Kit is lashed to a low steel rail round the deck of an outdoor robot, and this part holds the rail up. The rail is an 8 mm round rod whose centre runs level, 31 mm above the deck; the deck is ASA plastic, 7 mm thick at this place and ending 7 mm outside the part's axis, with a 5 mm hole on that axis that can be reached from below, and it creeps under the rail as the sun warms it: in 45 K by up to 1.5 mm, at the posts 411 mm from its middle. With 20 kg of kit thrown sideways at 1 g and two posts sharing it, each takes 100 N at the rail's height; 1,200 are needed a year, and they stand in the rain.

A steel rail is best welded, so the post is mild steel too, turned from 14 mm bright bar and powder-coated with the rail against the rain. At 1,200 a year, a short lathe cycle that turns, drills, taps and parts it matters more than the metal, though nearly two thirds of the bar end as chips.

The rail's underside rests 27 mm above the deck. The top is coped across at a 5 mm radius, against the rod's 4, so the rod touches at the bottom of the cope and the gap opens to both sides for the weld.

From below, an M4 thread runs 11 mm deep. Its screw has 0.5 mm of play each way in the deck's 5 mm hole. That is too little for the plastic to grow: at its ends it outgrows the steel by 411 mm x 0.000083 per K x 45 K = 1.5 mm. So the deck's designer is asked to turn the holes into slots before the posts are fitted, still 5 mm wide but 6.2 mm long, with the extra 1.2 mm toward the deck's middle. That gives the screw 1.7 mm that way, and the post's foot covers the slot. The side load gives 100 N x 31 mm = 3.1 N m at the deck, and 2.8 N m at the top of the foot, 3 mm higher. There the threaded section has a modulus of 47 mm³, which makes 60 MPa, well under the steel's 235. The plastic is weaker: under a plain 8 mm end, at 3.1 N m / 42.6 mm³ = 73 MPa, it would yield, since ASA gives way at about 45. So the post has a foot 14 mm across and 3 mm thick, which just reaches the deck's edge. The deck then pushes back some 5 mm from the axis: 3.1 N m / 5 mm = 620 N, on 28 mm² of foot, or 22 MPa. The screw pulls as hard, and its 7.6 mm head bears on 20 mm² beside the slot, at 31 MPa. Warm ASA is softer, so one such post must first be pulled with 100 N on a deck in full sun's heat.

CAD program (build123d, mm):

```python
"""Post."""

import math
from build123d import *

DECK_Z = 235
RAIL_Z = 266
RAIL_D = 8
POST_D = 8
POST_FOOT_D = 14  # spreads the side load on the deck's plastic, out to its edge
POST_FOOT_T = 3
POST_COPE_R = 5
POST_COPE = 1.5
POST_TAP = 11
PITCH = {2: 0.4, 3: 0.5, 4: 0.7, 5: 0.8, 6: 1.0, 8: 1.25}
UP = (Align.CENTER, Align.CENTER, Align.MIN)


def tap_drill_depth(d, thread):
    return thread + 1.5 * PITCH[d] + 0.1


def drilled(d, depth, tap_depth=0):
    """What a 140 degree drill takes out below z = 0; with tap_depth, a tapped hole of thread d."""
    core = d - PITCH[d] if tap_depth else d
    thread = [(d / 2, 0), (d / 2, -tap_depth), (core / 2, -tap_depth)] if tap_depth else [(core / 2, 0)]
    return turned([(0, 0), *thread, (core / 2, -depth), (0, -depth - core / 2 / math.tan(math.radians(70)))])


def tapped(d, thread):
    return drilled(d, tap_drill_depth(d, thread), thread)


def turned(profile):
    """A closed profile of (radius, height) points, revolved about z."""
    with BuildPart() as body:
        with BuildSketch(Plane.XZ):
            Polygon(*profile, align=None)
        revolve(axis=Axis.Z)
    return body.part


POST_SEAT = RAIL_Z - RAIL_D / 2 - DECK_Z

thread = tapped(4, POST_TAP)
with BuildPart() as post:
    Cylinder(POST_D / 2, POST_SEAT + POST_COPE, align=UP)
    Cylinder(POST_FOOT_D / 2, POST_FOOT_T, align=UP)
    with Locations((0, 0, POST_SEAT + POST_COPE_R)):  # coped for the rail, along x
        Cylinder(POST_COPE_R, 2 * POST_D, rotation=(0, 90, 0), mode=Mode.SUBTRACT)
    add(thread, rotation=(180, 0, 0), mode=Mode.SUBTRACT)

result = post.part
```
